Design the block that holds the moving electrode of a spot welding gun. Datum is the electrode arm's inner end, on its axis; u points to the fixed electrode, v up, away from the caps.

The copper arm is 44.96 mm across. Its end face has an O-ring, a 12 mm bore with a 5 mm feed tube in it, standing 31.5 out, and a 5 mm dowel at u = 16, standing 6 out. The cap presses with 4.5 kN sideways at v = -245. The arm must be adjustable and removable.

Two pairs of plates lie on the block's faces, 60 mm apart, with M12 bolts at (36, 187), (36, 139), (-23, 160) and (-25, 114), and 16 mm dowels at (36, 163), (-24, 137) and (-58, 192). A flexible conductor lands on a face at v = 210, with two M8 at u = 14, 32 apart. It brings 12 kA, a tenth of the time. Cooling water comes in on one side and leaves on the other. Below v = 90, stay inside u = 40. 400 a year.

The block carries force, current and water at once. Copper would conduct better, but its weight swings with every weld. In aluminium 6061-T6 the current's 3.8 kA rms meet a section of roughly 60 x 80 mm, under 1 A/mm².

The arm sits 68 mm deep in a 45 mm bore. A 2 mm slit on the outer side and three M6 screws close the bore on it, and the slit runs out in a 16 mm hole. The arm's dowel enters a 5.2 mm hole, so the cap can still be lined up. The weld bends the block hardest at its neck, 78 mm wide at v = 92, with 4.5 kN x 337 mm = 1.5 kN m, about 25 MPa.

The dowel holes are reamed right through, so the plates on both faces share the same three dowels. The M12 threads go right through too.

Water enters a port on one face, runs into the feed tube, and returns round it through a 9 mm way to the other face. The block is milled from solid, slit with a saw, and nickel-plated to keep its current joints free of oxide.

The part in CadQuery (millimetres):

```python
"""Moving holder. The arm's inner end lies at x = -210, y = -610, z = 0; x runs along u, y along v, and z across the plates."""

import cadquery as cq

MOVING_X = -210
ARM_D = 45
ARM_ROOT = -610
HOLDER_HALF = 30
END_Y = -678
LINK_BOLTS, LEVER_BOLTS = [(-174, -423), (-174, -471)], [(-233, -450), (-235, -496)]
LINK_DOWEL, LEVER_DOWEL = (tuple(sum(pair) / 2 for pair in zip(*bolts)) for bolts in (LINK_BOLTS, LEVER_BOLTS))
BLIND_DOWEL, JAW_DOWEL_D = (-268, -418), 16
MOVING_HOLDER = [(-287, -400, 16), (-287, -428, 20), (-256, -468, 40), (-256, -540, 40), (-264, -562, 40), (-256, -678, 4), (-178, -678, 4), (-178, -512, 12), (-152, -494, 10), (-152, -400, 6)]
CLAMP = [(-243, y) for y in (-640, -654, -668)]
SLIT = 2
SAW_D = 125
LUG_SPOTS = [(-16, 10), (16, 10)]
CURRENT_THREAD = 21  # depth of the M8 at the joints that carry the weld current
SLIT_END_D, SLIT_END_DEPTH = 16, 12  # the moving holder's slit runs out in it
FEED_Y, TUBE_END_Y, RETURN_Y, RETURN_END_Y, RETURN_D = -571, -578, -590, -586, 9
TUBE_BORE = 4
TUBE_SEAT = 5.1
ARM_DOWEL, ARM_DOWEL_AT, ARM_DOWEL_PLAY = (5, 12), 16, 0.2  # it turns each arm's cap toward the other; it is tight in the arm and has play in the holder


def drill(body, face, spots, *steps):
    """Holes sunk into a face, in steps of (diameter, depth from the face)."""
    for d, depth in steps:
        body = body.cut(face.pushPoints(spots).circle(d / 2).extrude(-depth))
    return body


holder = cq.Workplane("XY").polyline([(x, y) for x, y, r in MOVING_HOLDER]).close().extrude(HOLDER_HALF, both=True)
for x, y, r in MOVING_HOLDER:
    holder = holder.edges(cq.selectors.NearestToPointSelector((x, y, 0))).fillet(r)

# dowels and bolts right through, and the clamp's screws
top = cq.Workplane("XY", origin=(0, 0, HOLDER_HALF))
holder = drill(holder, top, [LINK_DOWEL, LEVER_DOWEL, BLIND_DOWEL], (JAW_DOWEL_D, 2 * HOLDER_HALF))
holder = drill(holder, top, LINK_BOLTS + LEVER_BOLTS, (12, 2 * HOLDER_HALF))
holder = drill(holder, top, CLAMP, (11, 6), (6.6, HOLDER_HALF), (6, 2 * HOLDER_HALF))

# the seat of the copper arm and its dowel
holder = drill(holder, cq.Workplane("XZ", origin=(MOVING_X, END_Y, 0)), [(0, 0)], (ARM_D, ARM_ROOT - END_Y))
floor = cq.Workplane("XZ", origin=(MOVING_X, ARM_ROOT, 0))
holder = drill(holder, floor, [(ARM_DOWEL_AT, 0)], (ARM_DOWEL[0] + ARM_DOWEL_PLAY, ARM_DOWEL[1] / 2 + 1))

# the water ways and their ports
feed = cq.Workplane("XY", origin=(MOVING_X, FEED_Y, HOLDER_HALF))
back = cq.Workplane("YX", origin=(MOVING_X, RETURN_Y, -HOLDER_HALF))
holder = drill(holder, feed, [(0, 0)], (10, 9), (9, 11), (7, HOLDER_HALF + 3))
holder = drill(holder, back, [(0, 0)], (10, 9), (9, 11), (7, HOLDER_HALF + 1))
holder = drill(
    holder, floor, [(0, 0)],
    (RETURN_D, RETURN_END_Y - ARM_ROOT), (TUBE_SEAT, TUBE_END_Y - ARM_ROOT), (TUBE_BORE, FEED_Y - ARM_ROOT),
)

# the lug's M8 threads
lug_face = cq.Workplane("ZX", origin=(-206, -400, 0))
holder = drill(holder, lug_face, LUG_SPOTS, (8, CURRENT_THREAD), (6.8, CURRENT_THREAD + 2.5))

# the hole at the slit's end, with the drill's point
tip = SLIT_END_DEPTH + 0.3 * SLIT_END_D
slit_end = (
    cq.Workplane("XY", origin=(-262, -596, 0))
    .polyline([(-3, 0), (-3, SLIT_END_D / 2), (SLIT_END_DEPTH, SLIT_END_D / 2), (tip, 0.05), (tip, 0)])
    .close()
    .revolve(360, (0, 0), (1, 0))
)
holder = holder.cut(slit_end)

# The drill's point at the end of the return way leads the feed tube into its seat.
lead_in = 0.3 * (RETURN_D - TUBE_SEAT)
tube_lead_in = (
    cq.Workplane("XY", origin=(MOVING_X, RETURN_END_Y, 0))
    .polyline([(0, -0.01), (RETURN_D / 2, -0.01), (TUBE_SEAT / 2, lead_in), (0, lead_in)])
    .close()
    .revolve(360, (0, 0), (0, 1))
)
holder = holder.cut(tube_lead_in)

# The slitting saw's centre runs beside the clamp.
saw_x = MOVING_X - (ARM_D / 2 - 3 + SAW_D / 2)
start, end = END_Y - SAW_D, ARM_ROOT - 35 + SAW_D / 2
slit = (
    cq.Workplane("XY", origin=(saw_x, (start + end) / 2, 0))
    .slot2D(end - start, SAW_D, 90)
    .extrude(SLIT / 2, both=True)
)
result = holder.cut(slit)
```
